- Left landing support of a 141 g toy quadcopter. A matching one stands on the right.
- Datum: craft centre, at the flat underside of the belly.
- The belly's floor is 0.7 mm thick. It has pilot holes for 1.4 mm screws 20.8 mm to the left, at 0 and 16 mm behind the centre. An opening from 23.2 to 34.2 mm to the left runs from 3.2 to 7.3 mm behind the centre.
- The battery box reaches 17.5 mm to each side. The camera reaches 19.5 mm to each side and 24.2 mm down, and must stay 30 mm off the ground.
- Drive covers at the craft's corners reach 34 mm down, and need 25 mm of air over short grass.
- A tilted landing puts the full 1.4 N, plus shock, on one side.
- Packed loose; the user screws it on.
- Yearly need: 120,000.

The drive covers set the height: 34 + 25 = 59 mm at least, so I make it 64 mm. That leaves the camera about 40 mm off the ground.

The sole is about 110 mm long with its rounded ends, from 74 mm ahead of the centre to 36 mm behind, and splays out to 31 to 44 mm from the middle for a steady stand. A front leg at about 42° and a steeper rear leg join it to the belly, with a triangular window between them to save mass.

It is moulded in PP as a box with walls of 0.7 mm, open toward the craft, so one core forms its inside. The front leg's wall thickens toward its top, where bending is greatest. A 1.2 mm flange lies against the belly.

To fit it, the user lifts a hook through the opening and slides the skid back, so the hook catches the floor. Two screws then hold it. By estimate a sideways knock of 18 N on the toe bends it for good, which I accept for a light, replaceable part.

The part in build123d (millimetres):

```python
"""Left skid. The origin is on the ground under the craft's centre, 64 mm below the belly's underside; x points left, y to the rear and z up."""

from build123d import *

THIN = 0.7  # the belly's floor
SPACING = 180
CLEAR_D = 1.6
FLOOR = 64
FLOOR_TOP = FLOOR + THIN
SKID = [(-76, 0), (36, 0), (21, FLOOR), (-4, FLOOR)]
SKID_WINDOW = [(-22, 15), (27, 13), (17.5, 54)]
SKID_IN, SKID_IN_LEAN, SKID_OUT, SKID_OUT_LEAN = 31, 0.13, 44, 0.095  # x of its two sides on the ground, and their slopes
TOE_PAD, TOE_PAD_RISE = [(-68, 3.6), (-40, 3.6), (-47, 21)], 3.6
SKID_SCREW_X, SKID_SCREWS = 20.8, (0, 16)
HOOK_X, HOOK_Y, HOOK_TOE = (23.4, 34), 6, 2.2  # a rail that hooks over the belly's floor
SKID_WALL, SKID_FLANGE, SKID_ROOT = 0.7, 1.2, 1  # the front leg's wall gains SKID_ROOT, along y, toward its top
SKID_LIP_X = 37.8  # the wall round the window ends here: deep at its sill and shallow at its top


def rounded(points, radius):
    """A closed outline through the points, with round corners."""
    face = Face(Wire.make_polygon(points))
    return face.fillet_2d(radius, face.vertices()).outer_wire()


def skid_outline(corners, share, insets, radius, more=0.0):
    """A side view's polygon, each edge moved in by its inset, at that share of the way from the skid's inner side to its outer."""
    points = [Vector(*p) for p in corners]
    lines = [(a + Vector(0, 0, 1).cross(way) * by, way) for a, b, by in zip(points, points[1:] + points[:1], insets) for way in [(b - a).normalized()]]
    points = [a + u * ((b - a).cross(v).Z / u.cross(v).Z) for (a, u), (b, v) in zip(lines[-1:] + lines, lines)]
    side = lambda z: (SKID_IN - SKID_IN_LEAN * z) * (1 - share) + (SKID_OUT - SKID_OUT_LEAN * z) * share + more
    return rounded([(side(p.Y), p.X, p.Y) for p in points], radius)


def skid_body(wall=0.0):
    """The skid's box, rounded toward its outer side along the sole; with wall, the room in it."""
    # share, inset of the legs, inset of the sole, shift
    steps = [(-0.05 * bool(wall), 0, 0, 0), (0.45, 0.12, 0.3, 0), (0.72, 0.2, 1, 0), (0.9, 0.35, 2.1, -0.5 * wall), (1, 1, 3.4, -wall)]
    corners = SKID[:3] + [(SKID[3][0] + SKID_ROOT * wall / SKID_WALL, FLOOR)]
    return Solid.make_loft([skid_outline(corners, share, [sole + wall, legs + wall, legs + SKID_FLANGE * wall / SKID_WALL, legs + wall], 1.5 - wall, more)
                            for share, legs, sole, more in steps], ruled=True)


def skid_window(wall=0.0):
    return Solid.make_loft([skid_outline(SKID_WINDOW, share, [by - wall] * 3, 1.5 + wall) for share, by in ((-0.1, 0), (1.1, -0.3))], ruled=True)


def skid_room(wall):
    """The hollow of the skid, less the wall round its window."""
    lip = skid_window(wall) & Solid.make_box(SPACING, SPACING, SPACING, Plane((SKID_LIP_X, -SPACING / 2, 0)))
    return skid_body(wall) - lip


def toe_pad(wall=0.0):
    """The blister on the skid's toe; with wall, the room in it."""
    steps = [(1.1 * wall, -0.3 - 2 * wall), (1.1 * wall + 0.1, -0.1), (2.6 + wall / 2, TOE_PAD_RISE - wall)]
    return Solid.make_loft([skid_outline(TOE_PAD, 1, [by] * 3, 0.8, more) for by, more in steps], ruled=True)


with BuildPart() as skid:
    add(skid_body())
    add(toe_pad())
    add(toe_pad(SKID_WALL), mode=Mode.SUBTRACT)
    add(skid_room(SKID_WALL), mode=Mode.SUBTRACT)
    add(skid_window(), mode=Mode.SUBTRACT)
    # flange with two screw slots, and the hook
    ends = [(SKID_SCREW_X - 2.5, 2.4, SKID_FLANGE - 0.06), (SKID_SCREW_X + 3, 2.6, SKID_FLANGE)]  # x, overhang, thickness
    add(Solid.make_loft([Wire.make_polygon([(x, SKID_SCREWS[0] - more, FLOOR), (x, SKID_SCREWS[1] + more, FLOOR), (x, SKID_SCREWS[1] + more, FLOOR - t),
                                            (x, SKID_SCREWS[0] - more, FLOOR - t)]) for x, more, t in ends], ruled=True))
    with BuildSketch(Plane.XY.offset(FLOOR)), Locations(*[(SKID_SCREW_X - 2, y) for y in SKID_SCREWS]):
        SlotCenterToCenter(4, CLEAR_D)
    extrude(amount=-SKID_FLANGE - 0.5, mode=Mode.SUBTRACT)
    back, under = HOOK_Y + SKID_FLANGE, FLOOR_TOP + 0.1
    hook = [(HOOK_Y, FLOOR - 0.7, 1, 0), (back, FLOOR - 0.7, -1, 0), (back, under, -1, 1), (back + HOOK_TOE, under + 0.15, -1, 1),
            (back + HOOK_TOE, under + SKID_FLANGE, -1, -1), (HOOK_Y, under + SKID_FLANGE + 0.3, 1, -1)]  # y, z, and the way each draws in
    add(Solid.make_loft([Wire.make_polygon([(x, y + dy * by, z + dz * by) for y, z, dy, dz in hook]) for x, by in zip(HOOK_X, (0, 0.11))], ruled=True))

result = skid.part
```
